This part holds a microscope's condenser and moves it 8 mm vertically.

Positions are from the optical axis, depths from the stage's underside, with the part at its top stop against it.
- Condenser, from below: 32.4 mm spigot, 5 mm high, on a 39 mm shoulder. At 17 deep the condenser widens to 49.5 mm. A 31 mm groove lies 1.2 to 3.9 deep. Centring must be adjustable.
- Guide: face 30 mm behind; 60 degree rails, 4.5 thick and 21 high, open 36.1 mm in front and 41.3 at the face. A slot 7 wide, 4 deep leads to the pinion.
- Pinion: module 0.4, 17 teeth, axis 36.5 behind, 11.5 deep. Worst tooth load 59 N (0.2 N m at the knob).
- Bottom stop: 2 mm pin, 1.5 proud of the face, 11 to the right, 12 deep.
- Lock screw: 3 mm tip pressing from the right, 12 from the centre plane, 23 behind, 10.5 deep.
- Drips, ethanol.
- 5,000 a year.

A ring, a dovetail and a rack are needed in one stiff piece. At 5,000 a year a die casting in A380 gives this shape, with cutting only at the bore, dovetail, rack, stop groove and screw holes.

The ring is 5 mm thick, as high as the spigot. Its 33 mm bore leaves 0.3 mm around the condenser, and three M2.5 screws reach into the groove, to centre it and hold it up. The 5.5 mm wall gives them thread.

The dovetail is 16.5 mm high, much more than the ring, so that the condenser does not tip. At the bottom of the travel 13 mm of it is still between the rails. Two ribs tie it to the ring, and the right one is also the face for the lock screw.

The rack is cut into a 6 mm wide rib of the casting itself. At 59 N its teeth see about 59 / (6 x 0.4 x 0.3) = 82 MPa, which A380 can bear. A groove 2.2 mm deep takes the stop pin.

CAD program (FreeCAD, mm):

```python
"""Condenser carrier."""

import FreeCAD as App
import Part
from FreeCAD import Vector
from math import cos, pi, radians, sin, tan

SIDES = (1, -1)
BACKLASH = 0.04
FLANK = tan(radians(30))  # the dovetail's flanks stand at 60 degrees to its face
CONDENSER_PINION = (0.4, 17)  # module, teeth
CONDENSER_X, CONDENSER_Z, CONDENSER_DROP, CARRIER_TEETH = 36.5, -11.5, 8, (-4, 9)
BLOCK_X = 30
RAIL_X = 25.5
CARRIER_H = 16.5
CARRIER_NECK = 12
CARRIER_STEP = 20
CARRIER_RING = (44, 5)
CARRIER_WIDE = 18 + (BLOCK_X - RAIL_X) * FLANK
CARRIER_WAY = [(RAIL_X - 0.5, 30), (RAIL_X - 0.5, 18 - 0.5 * FLANK), (BLOCK_X, CARRIER_WIDE), (BLOCK_X, 3), (40, 3), (40, 30)]
DROP_PIN = (-11, -12)
CENTRING = (75, 180, 285)

CARRIER_LINE = CONDENSER_X - CONDENSER_PINION[0] * CONDENSER_PINION[1] / 2
CARRIER_TIP = CARRIER_LINE + CONDENSER_PINION[0]


def prism(points, way):
    """A solid from the corners of a flat face, extruded along way."""
    return Part.Face(Part.makePolygon([*points, points[0]])).extrude(way)


def oblong(x0, x1, y0, y1, r, z):
    """A rectangular wire with rounded corners at height z."""
    up = Vector(0, 0, 1)
    return Part.Wire([
        Part.makeLine(Vector(x0 + r, y0, z), Vector(x1 - r, y0, z)),
        Part.makeCircle(r, Vector(x1 - r, y0 + r, z), up, 270, 360),
        Part.makeLine(Vector(x1, y0 + r, z), Vector(x1, y1 - r, z)),
        Part.makeCircle(r, Vector(x1 - r, y1 - r, z), up, 0, 90),
        Part.makeLine(Vector(x1 - r, y1, z), Vector(x0 + r, y1, z)),
        Part.makeCircle(r, Vector(x0 + r, y1 - r, z), up, 90, 180),
        Part.makeLine(Vector(x0, y1 - r, z), Vector(x0, y0 + r, z)),
        Part.makeCircle(r, Vector(x0 + r, y0 + r, z), up, 180, 270),
    ])


def drafted(x0, x1, y0, y1, depth, r=0.5, taper=1):
    """A block from z = 0 down, narrowing toward its bottom."""
    d = depth * tan(radians(taper))
    bottom = oblong(x0 + d, x1 - d, y0 + d, y1 - d, r - d, -depth)
    return Part.makeLoft([bottom, oblong(x0, x1, y0, y1, r, 0)], True, True)


def rack_gaps(module, first, last, width):
    """Tooth gaps along z, the pitch line at CARRIER_LINE and the teeth toward +x."""
    def half(x):
        return pi * module / 4 + BACKLASH / 2 + x * tan(radians(20))

    gaps = []
    for k in range(first, last + 1):
        z = CONDENSER_Z + k * pi * module
        corners = [(-1, -1.25 * module), (1, -1.25 * module), (1, 1.2 * module), (-1, 1.2 * module)]
        points = [Vector(CARRIER_LINE + x, -width / 2, z + s * half(x)) for s, x in corners]
        gaps.append(prism(points, Vector(0, width, 0)))
    return gaps


def carrier_casting():
    """A ring, tied by two ribs to a wall that carries the dovetail and the rack."""
    neck = CARRIER_NECK + 0.15
    d, h = CARRIER_RING
    ring = Part.makeCone(d / 2, d / 2 + h * tan(radians(2)), h, Vector(0, 0, -h))
    return ring.multiFuse([
        drafted(15, RAIL_X + 1, -neck, neck, h),
        drafted(RAIL_X - 0.3, BLOCK_X + 0.6, -21.3, 21.3, CARRIER_H),
        drafted(BLOCK_X, CARRIER_TIP + 0.6, -3.6, 3.6, CARRIER_H),
        drafted(CARRIER_STEP, RAIL_X + 1, 9, neck, CARRIER_H),
        drafted(CARRIER_STEP, RAIL_X + 1, -neck, -9, CARRIER_H),
    ]).removeSplitter()


carrier = carrier_casting()

# the rack's tips and the dovetail
carrier = carrier.cut(Part.makeBox(5, 10, CARRIER_H + 2, Vector(CARRIER_TIP, -5, -CARRIER_H - 1)))
for s in SIDES:
    carrier = carrier.cut(prism([Vector(x, s * y, 0) for x, y in CARRIER_WAY], Vector(0, 0, -CARRIER_H)))

# the condenser's hole and its centring screws
carrier = carrier.cut(Part.makeCylinder(33 / 2, CARRIER_RING[1], Vector(0, 0, -CARRIER_RING[1])))
for angle in CENTRING:
    out = Vector(cos(radians(angle)), sin(radians(angle)), 0)
    carrier = carrier.cut(Part.makeCylinder(2.5 / 2, 6, out * 22.2 + Vector(0, 0, -CARRIER_RING[1] / 2), out * -1))

# the stop pin's groove
y, low, high, r = DROP_PIN[0], DROP_PIN[1] - 0.5, DROP_PIN[1] + CONDENSER_DROP - 0.5, 3 / 2
groove = Part.Wire([
    Part.makeLine(Vector(BLOCK_X, y + r, low), Vector(BLOCK_X, y + r, high)),
    Part.Arc(Vector(BLOCK_X, y + r, high), Vector(BLOCK_X, y, high + r), Vector(BLOCK_X, y - r, high)).toShape(),
    Part.makeLine(Vector(BLOCK_X, y - r, high), Vector(BLOCK_X, y - r, low)),
    Part.Arc(Vector(BLOCK_X, y - r, low), Vector(BLOCK_X, y, low - r), Vector(BLOCK_X, y + r, low)).toShape(),
])
carrier = carrier.cut(Part.Face(groove).extrude(Vector(-2.2, 0, 0)))

carrier = carrier.cut(rack_gaps(CONDENSER_PINION[0], *CARRIER_TEETH, 8))

result = carrier.removeSplitter()
Part.show(result)
```
